In the door of a laboratory cabinet a stepper motor raises and lowers a shutter by a lead screw. This piece holds the motor. Datum: the motor's mounting face (z = 0) and the screw's axis.
- NEMA 17 motor, 42 square, standing above the face with its shaft down
- Pilot 22 across and 2 high, four M3 threads on a square of 31
- A flat upright plate runs 28 in front of the axis, with M4 threads 32 to each side and 26 above the face
- Thrust along the screw up to 150 N, either way
- The motor must come off with its screw
- Splashes of salt solution are possible
- One per cabinet, 30 a year

Motor and plate stand at right angles, so one bend joins them. I cut it from 2 mm stainless sheet, because salt splashes would creep under paint at the holes.

The shelf is as thick as the pilot is high, so the pilot ends flush in its 22.3 hole. The lead screw comes out through the same hole with the motor. The shelf reaches 23 behind the axis, 2 past the motor. The upright flange is 38 high.

The width of 84 comes from the plate's threads: at 32 to each side the screw heads stand clear of the motor, and nearly 8 of sheet remains outside the holes.

Thrust tries to fold the bracket: 150 N x 28 mm = 4,200 N mm. Across the two 4.5 holes, 75 x 2²/6 = 50 mm³ is left, which gives 84 MPa. That is well under the yield of about 205, so it needs no ribs.

The part in CadQuery (millimetres):

```python
"""Shutter bracket."""

import cadquery as cq

CLEAR = {3: 3.4, 4: 4.5, 5: 5.5, 6: 6.6}

DOOR_FRONT = -90
DOOR_SKIN = 2
PANE = 6
TAPE = 1  # takes up the different expansion of glass and aluminium
PANE_Y = DOOR_FRONT + DOOR_SKIN + TAPE
PORT_PLATE = 6
PORT_PLATE_Y = PANE_Y + PANE + TAPE
GUIDE_Y = PORT_PLATE_Y + PORT_PLATE
SHUTTER_SCREW_Y = -46
SHUTTER_BRACKET_SCREWS = [(-32, 26), (32, 26)]
NEMA17_SCREWS = [(-15.5, -15.5), (-15.5, 15.5), (15.5, -15.5), (15.5, 15.5)]
NEMA17_PILOT = 22

wall = GUIDE_Y - SHUTTER_SCREW_Y
thick = 2

# Bent sheet, with an inside radius of one thickness
bracket = (
    cq.Workplane("YZ")
    .polyline(
        [
            (wall, 38),
            (wall, -thick),
            (23, -thick),
            (23, 0),
            (wall + thick, 0),
            (wall + thick, 38),
        ]
    )
    .close()
    .extrude(42, both=True)
)
bracket = bracket.edges(cq.selectors.NearestToPointSelector((0, wall + thick, 0))).fillet(thick)
bracket = bracket.edges(cq.selectors.NearestToPointSelector((0, wall, -thick))).fillet(2 * thick)

# Pilot and screw holes of a NEMA 17 motor
bracket = (
    bracket.copyWorkplane(cq.Workplane("XY"))
    .circle((NEMA17_PILOT + 0.3) / 2)
    .pushPoints(NEMA17_SCREWS)
    .circle(CLEAR[3] / 2)
    .cutBlind(-thick)
)

# Screw holes in the wall
bracket = (
    bracket.copyWorkplane(cq.Workplane("XZ", origin=(0, wall, 0)))
    .pushPoints(SHUTTER_BRACKET_SCREWS)
    .circle(CLEAR[4] / 2)
    .cutBlind(-thick)
)

result = bracket
```
